Design the housing of a 400 W servomotor, 50,000 a year. Datum: mounting face and shaft axis, z rearward, y up. The machine takes a 50 h7 pilot, 3 mm high, and a 60 mm square face with four M5 socket screws (8.5 mm heads) on a 70 mm circle at 45°. Inside sit a 35 x 5 seal from z = -2.7, a 35 mm circlip at 2.3, a 0.5 mm shim, a wave washer 1.7 mm high as fitted, and a 35 x 11 bearing from 6 to 17 that carries 358 N. The stator, 55.04 mm across, fills z = 22 to 76. Its coil ends slope forward from z = 18.4 at radius 17 to 17.0 at radius 22. Epoxy is poured round them and must help to hold 3.82 N m. At z = 88 an end bracket enters with a 54.98 mm spigot, 4 mm long, a 53 x 1 mm O-ring round it, and four M2.5 screws at (-15, 25.5) and each quarter turn. Wires leave the top at z = 83.7 through a bush for an 11.4 x 3 mm slot. Expect splashes, -20 to 105 °C.

Face, bearing seat and stator bore must stay in line, so flange and barrel are one piece. At this volume that is an A380 die casting, which also carries the stator's heat to the machine. The outside has 0.5° of draft.

The barrel is cross-shaped. Its corner channels, R5.4 about the bolt holes, clear the 8.5 mm heads, and a 0.8 mm blend joins them to the 6 mm flange. Beside the channels the wall thins to about 1.4 mm at the stator's rear end. That limits the shrink fit to the 0.04 mm given by a 55 mm bore.

The bearing sits in a 40.4 mm boss, which leaves a 2.7 mm wall. The boss's end is bevelled 1.9 x 1 mm, away from the coils. Round it the casting is cored, with four 2.7 mm ribs. Resin fills the spaces between them, so the stator cannot turn when the warm frame loses its grip. Bores, pilot and face are turned; holes, threads and the slot are cut afterwards, and the outside is painted.

The model, in build123d:

```python
"""Frame."""

import math
from build123d import *

PITCH = {2: 0.4, 2.5: 0.45, 3: 0.5, 5: 0.8}
DRILL_POINT = 140
LEAD_IN = 0.4
SQUARE = 60
FLANGE_T = 6
FLANGE_CORNER, FLANGE_BLEND = 4.5, 0.8
BOLT_CIRCLE = 70
BOLT_HOLE = 5.6
BOLT_XY = BOLT_CIRCLE / 2 * math.cos(math.radians(45))
PILOT_D = 50
PILOT_H = 3
CHANNEL_R = 5.4
LOBE_CORNER = 3.5
FRAME_L = 88
FRAME_DRAFT = 0.5
SEAM = 0.4
CORNER_SCREW = (15, 25.5)
FRONT_BEARING = (15, 35, 11)
BORE_CLIP_T, BORE_CLIP_GROOVE, BORE_CLIP_SLOT = 1.5, 37, 1.6  # DIN 472
BORE_CLIP_Z = 2.3
SHIM_T = 0.5
WAVE_H = 1.7
SHIM_Z = BORE_CLIP_Z + BORE_CLIP_T
WAVE_Z = SHIM_Z + SHIM_T
FRONT_BEARING_Z = WAVE_Z + WAVE_H
FRONT_BOSS_END = FRONT_BEARING_Z + FRONT_BEARING[2]
FRONT_BOSS_D = 40.4
BOSS_BEVEL_W, BOSS_BEVEL_H = 1.9, 1  # keeps the boss away from the ends of the coils
FRONT_WALL = 3.5
FRONT_RIBS, FRONT_RIB_T, FRONT_RIB_END, FRONT_RIB_ROOT = 4, 2.7, 13, 0.8
FRAME_CORE_D, FRAME_CORE_DRAFT = 54.4, 0.75  # the cored room, at the back of the frame
CORE_DRAFT = 2
STATOR_OD = 55
FRAME_MOUTH_L = 0.5  # the lead-in for stack and O-ring
STACK_Z = 22
FRAME_THREAD_DEPTH = 7
WINDOW_W, WINDOW_L, WINDOW_Z = 11.4, 3, 83.7
ON_BASE = (Align.CENTER, Align.CENTER, Align.MIN)


def slope(degrees):
    return math.tan(math.radians(degrees))


def turned_by(point, degrees):
    """A point of the xy plane, turned about the axis."""
    c, s = math.cos(math.radians(degrees)), math.sin(math.radians(degrees))
    return (point[0] * c - point[1] * s, point[0] * s + point[1] * c)


def round_about(point, count, start=0):
    return [turned_by(point, start + 360 * k / count) for k in range(count)]


BRACKET_SCREWS = round_about((-CORNER_SCREW[0], CORNER_SCREW[1]), 4)


def lathe_section(points):
    """A half section through the axis, from (radius, z) points."""
    with BuildSketch(Plane.XZ) as section:
        with BuildLine():
            Polyline(*points, close=True)
        make_face()
    return section.sketch


def drafted(section, start, height, degrees):
    """A section drawn up along z from start; its sides lean in by the draft angle."""
    with BuildPart() as body:
        extrude(Plane.XY.offset(start) * section, height, dir=(0, 0, 1))
        draft([face for face in body.faces() if abs(face.normal_at().Z) < 0.01], Plane.XY.offset(start), degrees)
    return body.part


def tap_drill_depth(d, depth):
    return depth + 2 * PITCH[d]


def tapped_hole(d, depth):
    """A blind thread at its major diameter, with the tap drill's end below it; it opens at z = 0."""
    core, drilled = (d - PITCH[d]) / 2, tap_drill_depth(d, depth)
    with BuildPart() as hole:
        revolve(lathe_section([(0, 0), (d / 2, 0), (d / 2, -depth), (core, -depth), (core, -drilled), (0, -drilled - core / slope(DRILL_POINT / 2))]), Axis.Z)
    return hole.part


def top_plane(y, z):
    """A level plane on top of the motor; its y points to the flange."""
    return Plane(origin=(0, y, z), x_dir=(1, 0, 0), z_dir=(0, 1, 0))


def housing_section(inset):
    """The barrel's cross-shaped outline, set in from the flange's square."""
    half, radius = SQUARE / 2 - inset, CHANNEL_R + inset
    with BuildSketch() as section:
        Rectangle(2 * half, 2 * half)
        with GridLocations(SQUARE, SQUARE, 2, 2):
            RectangleRounded(SQUARE - 2 * (BOLT_XY - radius), SQUARE - 2 * (BOLT_XY - radius), radius, mode=Mode.SUBTRACT)
        fillet([v for v in section.vertices() if max(abs(v.X), abs(v.Y)) > half - 0.01], LOBE_CORNER - inset)
    return section.sketch


def frame_core_r(z):
    return FRAME_CORE_D / 2 - (FRAME_L - z) * slope(FRAME_CORE_DRAFT)


def frame_bores():
    """The turned inside of the frame, as (radius, z): the bearing's bore, and the stator's."""
    seat, groove, stator = FRONT_BEARING[1] / 2, BORE_CLIP_GROOVE / 2, STATOR_OD / 2
    front = [(seat + LEAD_IN, -PILOT_H), (seat, LEAD_IN - PILOT_H), (seat, BORE_CLIP_Z), (groove, BORE_CLIP_Z), (groove, BORE_CLIP_Z + BORE_CLIP_SLOT), (seat, BORE_CLIP_Z + BORE_CLIP_SLOT), (seat, FRONT_BOSS_END)]
    back = [(stator, STACK_Z), (stator, FRAME_L - FRAME_MOUTH_L), (stator + 0.25, FRAME_L)]
    return front, back


def frame_outside():
    """The barrel, blended into the flange's ears."""
    with BuildPart() as outside:
        add(drafted(housing_section(0), 0, FRAME_L, FRAME_DRAFT))
        chamfer(outside.faces().sort_by(Axis.Z)[-1].edges(), SEAM)
        Box(2 * SQUARE, 2 * SQUARE, FLANGE_T, align=ON_BASE)
        fillet(outside.faces().filter_by(Plane.XY).sort_by(Axis.Z)[1].inner_wires()[0].edges(), FLANGE_BLEND)
        with BuildSketch(mode=Mode.PRIVATE) as square:
            RectangleRounded(SQUARE, SQUARE, FLANGE_CORNER)
        add(drafted(square.sketch, 0, FRAME_L, FRAME_DRAFT), mode=Mode.INTERSECT)
    return outside.part


front, back = frame_bores()
boss, boss_root = FRONT_BOSS_D / 2, FRONT_BOSS_D / 2 + (FRONT_BOSS_END - FRONT_WALL) * slope(CORE_DRAFT)
with BuildPart() as frame:
    add(frame_outside())
    with Locations((0, 0, -PILOT_H)):
        Cylinder(PILOT_D / 2, PILOT_H, align=ON_BASE)
    chamfer(frame.faces().sort_by(Axis.Z)[0].edges(), LEAD_IN)
    # the room of the stator, and a cored ring round the bearing's boss
    with BuildSketch(Plane.XZ) as room:
        Polygon((0, -PILOT_H), *front, (boss - BOSS_BEVEL_W, FRONT_BOSS_END), (boss, FRONT_BOSS_END - BOSS_BEVEL_H), (boss_root, FRONT_WALL),
                (frame_core_r(FRONT_WALL), FRONT_WALL), (frame_core_r(STACK_Z), STACK_Z), *back, (0, FRAME_L), align=None)
        fillet([v for v in room.vertices() if abs(v.Y - FRONT_WALL) < 0.01], 1.5)
    revolve(axis=Axis.Z, mode=Mode.SUBTRACT)
    with BuildSketch(mode=Mode.PRIVATE) as rib:
        Rectangle((STATOR_OD - FRONT_BOSS_D) / 2, FRONT_RIB_T)
    with PolarLocations((FRONT_BOSS_D + STATOR_OD) / 4 - 0.5, FRONT_RIBS, 45):
        add(drafted(rib.sketch, FRONT_WALL, FRONT_RIB_END - FRONT_WALL, CORE_DRAFT))
    fillet([edge for edge in frame.edges() if abs(abs(edge.center().X) - abs(edge.center().Y)) < FRONT_RIB_T and FRONT_WALL - 0.1 < edge.center().Z < FRONT_RIB_END + 0.1
            and FRONT_BOSS_D / 2 < math.hypot(edge.center().X, edge.center().Y) < STATOR_OD / 2], FRONT_RIB_ROOT)
    with GridLocations(2 * BOLT_XY, 2 * BOLT_XY, 2, 2):
        Cylinder(BOLT_HOLE / 2, FLANGE_T, align=ON_BASE, mode=Mode.SUBTRACT)
    with Locations(*[(x, y, FRAME_L) for x, y in BRACKET_SCREWS]):
        add(tapped_hole(2.5, FRAME_THREAD_DEPTH), mode=Mode.SUBTRACT)
    with BuildSketch(top_plane(SQUARE / 2, WINDOW_Z)):
        SlotOverall(WINDOW_W, WINDOW_L)
    extrude(amount=-FLANGE_T, mode=Mode.SUBTRACT)

result = frame.part
```
